A plain 45 h7 shaft has to carry this ring round at 1,500 r/min, either way, inside a ball bearing. All positions are from the ball plane.

Nine 13 mm balls run on a 65 mm circle, against an outer groove whose floor is 78.02 across; total radial play is 0.035. On each side a rubber lip, 59.2 free, rubs 8.3 to 8.6 out and wants 0.3 of stretch a side. It goes on over the ring's end and mustn't snag. Outside each lip a flinger is pressed on: collar bore 58.52, wall 0.6, 3 long, its inner end 9.6 out.

Two M8 x 1 cup-point screws, 10 long and 120 degrees apart, lock the shaft at one end. Each presses with 5 kN and needs 5 mm of thread. Loads are up to 21 kN radial, at rest, and 4.2 kN thrust. The wall is 22 behind the ball plane, and the ring may tilt 5 degrees toward it. In front there's 38. To be fitted, every corner must stay within 41.7 of the centre. Make 30,000 a year.

The raceway must be hard and the screw threads must not be, so the ring is 100Cr6, turned from annealed tube, cross-drilled and tapped, and induction-hardened only at the raceway. Bore, lands and raceway are then ground.

The seal land is 59.8 mm, which gives the lip its 0.3 mm. Beyond it the ring drops to 58.6 mm for the flingers, an 0.08 mm press fit, and the shoulder at 9.6 mm stops them. The ends are 58.5 mm, so a 59.2 mm lip passes clear over the screw holes.

The wall there is 6.75 mm, enough for 5 mm of full thread behind the screw's point. The screw end reaches 30.2 mm, with the holes' centres 8 mm in from it. With 0.6 mm edges its corner lies 41.6 mm from the centre, inside the limit. The back end stops at 19 mm and clears the wall by 0.6 mm at 5 degrees.

CAD program (FreeCAD, mm):

```python
"""Inner ring."""

import math

import FreeCAD as App
import Part
from FreeCAD import Vector

BORE, BORE_EDGE = 45, 1
INNER_D, INNER_FRONT, INNER_EDGE = 58.5, 30.2, 0.6
INNER_BACK = 19
LAND_D, LAND_Z, LAND_EDGE = 59.8, 9.6, 0.2  # the lips run on it and pass clear over the screw holes; its shoulders stop the flingers
COLLAR_SEAT_D = 58.6
COLLAR_LEAD = 0.5
OUTER_W = 22
BALL_D = 13
PITCH_D = 65
RACE_R, RADIAL_PLAY = 6.75, 0.035  # the ball grade is chosen to give this play, of which the housing's grip on the outer ring takes a third
STEP_H = 1.6
SCREW_D = 8
SCREW_ANGLE, SCREW_END = 45, 8  # from the x axis and from the ring's end
SCREWS_APART = 120  # second screw, and both holes in the bore
PITCH_R = PITCH_D / 2
FACE_Z = OUTER_W / 2
RACE_SHIFT = RACE_R - BALL_D / 2 - RADIAL_PLAY / 4
INNER_RACE = PITCH_R + RACE_SHIFT
INNER_STEPS = [(LAND_D / 2, LAND_Z - LAND_EDGE), (LAND_D / 2 - LAND_EDGE, LAND_Z), (COLLAR_SEAT_D / 2, LAND_Z),  # (r, z), from the land outward
               (COLLAR_SEAT_D / 2, FACE_Z + STEP_H - COLLAR_LEAD), (INNER_D / 2, FACE_Z + STEP_H)]
SCREW_Z = INNER_FRONT - SCREW_END
SCREW_ANGLES = (SCREW_ANGLE, SCREW_ANGLE - SCREWS_APART)

section = [
    (BORE / 2, -INNER_BACK + BORE_EDGE),
    (BORE / 2 + BORE_EDGE, -INNER_BACK),
    (INNER_D / 2 - INNER_EDGE, -INNER_BACK),
    (INNER_D / 2, -INNER_BACK + INNER_EDGE),
    *[(r, -z) for r, z in reversed(INNER_STEPS)],
    *INNER_STEPS,
    (INNER_D / 2, INNER_FRONT - INNER_EDGE),
    (INNER_D / 2 - INNER_EDGE, INNER_FRONT),
    (BORE / 2 + BORE_EDGE, INNER_FRONT),
    (BORE / 2, INNER_FRONT - BORE_EDGE),
]
outline = Part.makePolygon([Vector(r, 0, z) for r, z in section + section[:1]])
ring = Part.Face(outline).revolve(Vector(0, 0, 0), Vector(0, 0, 1), 360)
ring = ring.cut(Part.makeTorus(INNER_RACE, RACE_R))

for angle in SCREW_ANGLES:
    out = Vector(math.cos(math.radians(angle)), math.sin(math.radians(angle)), 0)
    ring = ring.cut(Part.makeCylinder(SCREW_D / 2, INNER_D, Vector(0, 0, SCREW_Z), out))

result = ring
Part.show(result)
```
